Each wheel axle of a car wash bridge has its inner bearing on an upright support held by a cross girder, and this is that support. Taking the axle's centre as datum, the girder is a tube 50 mm deep and 100 mm high whose near face is 15 mm to one side and whose underside is 368 mm below; the bearing is a two-bolt UCFL206 with a flange 80 mm wide and 148 mm high, M14 bolts 117 mm apart one above the other, and a ring that needs a 46 mm opening, and at one wheel an encoder's M6 standoff screws in 35 mm toward the girder and 42 mm below the axle. The axle presses down with 650 N and pushes along the rails with 140 N, in wet air; 800 a year.

A flat plate does this job, because both loads run parallel to it and close to its face. It is laser-cut from 5 mm S235, so the outline and every hole come from one cut, and it is galvanised with the frame.

The head is 88 mm wide and ends 80 mm above the axle, which leaves 4 mm beside the bearing's flange and 6 mm above it. Beside the girder the plate narrows to 59 mm; there the loads alone, taken in its plane, cause under 20 MPa. But the bearing carries the axle 18 mm off the plate's face, 20.5 mm from its middle, so the 650 N also bends it sideways with 13.3 N m. That adds 54 MPa if the axle gives the plate no sideways support. Together they stay under 75 MPa, a third of what S235 yields at.

The push along the rails tries to peel the seam on the girder's face. The foot therefore hooks 40 mm under the girder, so that the weld turns a corner. The M6 hole is in every plate, though only one takes the encoder: a single piece, turned over as needed, serves all four places.

The model, in build123d:

```python
"""Axle cheek."""

from build123d import *

CLEAR = {3: 3.2, 4: 4.5, 5: 5.5, 6: 6.6, 8: 9, 10: 11, 12: 13.5, 14: 15.5, 16: 18}
RIVET_HEAD = 1.5
BEAM = 80
BEAM_Z = 3045
RAIL_H = 100
RAIL_Z = BEAM_Z + BEAM / 2
RAIL_TOP = RAIL_Z + RAIL_H
SKIN = 1.5
FRONT, BACK = -255, 845
FASCIA_TOP = 2970
WALL_T = 5
WALL_TOP = 3315
GIRDER = (50, 100)
GIRDER_IN = 95
GIRDER_Y = (FRONT + GIRDER_IN, BACK - GIRDER_IN)
GIRDER_Z = FASCIA_TOP - SKIN - RIVET_HEAD - GIRDER[1] / 2
GIRDER_LOW, GIRDER_BACK = GIRDER_Z - GIRDER[1] / 2, GIRDER_Y[0] + GIRDER[0] / 2
CHEEK_W = 88
TREAD = 100
AXLE_Y, AXLE_Z = (GIRDER_Y[0] + 40, GIRDER_Y[1] - 40), RAIL_TOP + TREAD / 2
AXLE_HOLE = 46
UCFL_BOLTS = 117  # UCFL206
TETHER = (-35, -42)
CUT = Mode.SUBTRACT


def cheek_outline(width, hooked=True):
    """It stands behind a girder, and may hook under it; the origin is on the axle."""
    back, low, top, half = GIRDER_BACK - AXLE_Y[0], GIRDER_LOW - AXLE_Z, WALL_TOP - AXLE_Z, width / 2
    foot = [(back, low), (back - 40, low), (back - 40, low - 28), (half, low - 28)] if hooked else [(back, low + 5), (30, low + 5), (30, -80), (half, -55)]
    return [*foot, (half, top), (-half, top), (-half, low + 150), (back, low + 117)]


with BuildPart() as cheek:
    with BuildSketch():
        Polygon(*cheek_outline(CHEEK_W), align=None)
        with Locations(TETHER):
            Circle(6 / 2, mode=CUT)
        Circle(AXLE_HOLE / 2, mode=CUT)
        with GridLocations(1, UCFL_BOLTS, 1, 2):
            Circle(CLEAR[14] / 2, mode=CUT)
    extrude(amount=WALL_T)

result = cheek.part
```
